Our drone's two radio antennas have to hang plumb, low down and clear of metal plates and liquid. Each goes on a rear landing leg, and this part holds it there.

The leg is a 22.2 mm tube that leans 21 degrees from plumb. The antenna is a 10 mm rod, 120 mm long and 12 g in mass. It hangs on the inboard side, in the plane in which the leg leans. At the holder, keep the two axes between 25 and 40 mm apart.

A dealer must be able to set the height on the leg, and to change an antenna, with small hand tools. Metal near the antenna should be kept to a minimum. The part lives in full sun, spray and vibration. We need 200 a year.

At 200 a year, with two bores 21 degrees apart, I print it. ASA stands up to sunlight, and plastic doesn't shade the antenna.

One body, 12 mm high, has a 22.5 mm bore for the leg and a 10.2 mm bore for the antenna, tilted so that the rod hangs plumb. A 1.5 mm slit joins the two bores. The walls on the far side of each stay whole and act as springs, so a single M4 screw across the slit closes both grips at once.

That screw sets the spacing. It sits 19 mm from the leg's axis, and with the antenna at 31 mm there is at least 3 mm of plastic between the screw hole and either bore. The walls round the leg are 3.7 mm thick and those beside the antenna 3.4 mm, plenty for a 12 g rod.

The part in CadQuery (millimetres):

```python
"""Antenna holder. It hangs an antenna plumb under a leg, low down and clear of metal plates and liquid. One screw across the slit grips both."""

import math
import cadquery as cq

CLEAR_M4 = 4.5
LEG_ANGLE = 21
GEAR_D = 22.225
LEAN = math.radians(LEG_ANGLE)
CLAMP_R = 15
HOLDER_H = 12
HOLDER_W = 17
HOLDER_SCREW_X = -19
HOLDER_SLIT = 1.5
ANTENNA_X = -31
ANTENNA_D = 10

PLUMB = (-math.sin(LEAN), 0, -math.cos(LEAN))  # straight down, as a leg sees it
SOCKET_BORE = GEAR_D + 0.3
ANTENNA = cq.Plane(origin=(ANTENNA_X, 0, 0), xDir=(0, 1, 0), normal=PLUMB)

reach = ANTENNA_X - HOLDER_H / 2 * math.tan(LEAN)
arm = (
    cq.Workplane("XY")
    .center(reach / 2, 0)
    .slot2D(HOLDER_W - reach, HOLDER_W)
    .extrude(HOLDER_H / 2, both=True)
)
socket = cq.Workplane("XY").circle(SOCKET_BORE / 2).extrude(HOLDER_H, both=True)
antenna = cq.Workplane(ANTENNA).circle(ANTENNA_D / 2 + 0.1).extrude(HOLDER_H, both=True)
slit = cq.Workplane("XY").box(-ANTENNA_X, HOLDER_SLIT, HOLDER_H).translate((ANTENNA_X / 2, 0, 0))
screw = (
    cq.Workplane("XZ")
    .center(HOLDER_SCREW_X, 0)
    .circle(CLEAR_M4 / 2)
    .extrude(HOLDER_W / 2, both=True)
)

holder = (
    cq.Workplane("XY")
    .circle(CLAMP_R)
    .extrude(HOLDER_H / 2, both=True)
    .union(arm)
    .cut(socket)
    .cut(antenna)
    .cut(slit)
    .cut(screw)
)

result = holder
```
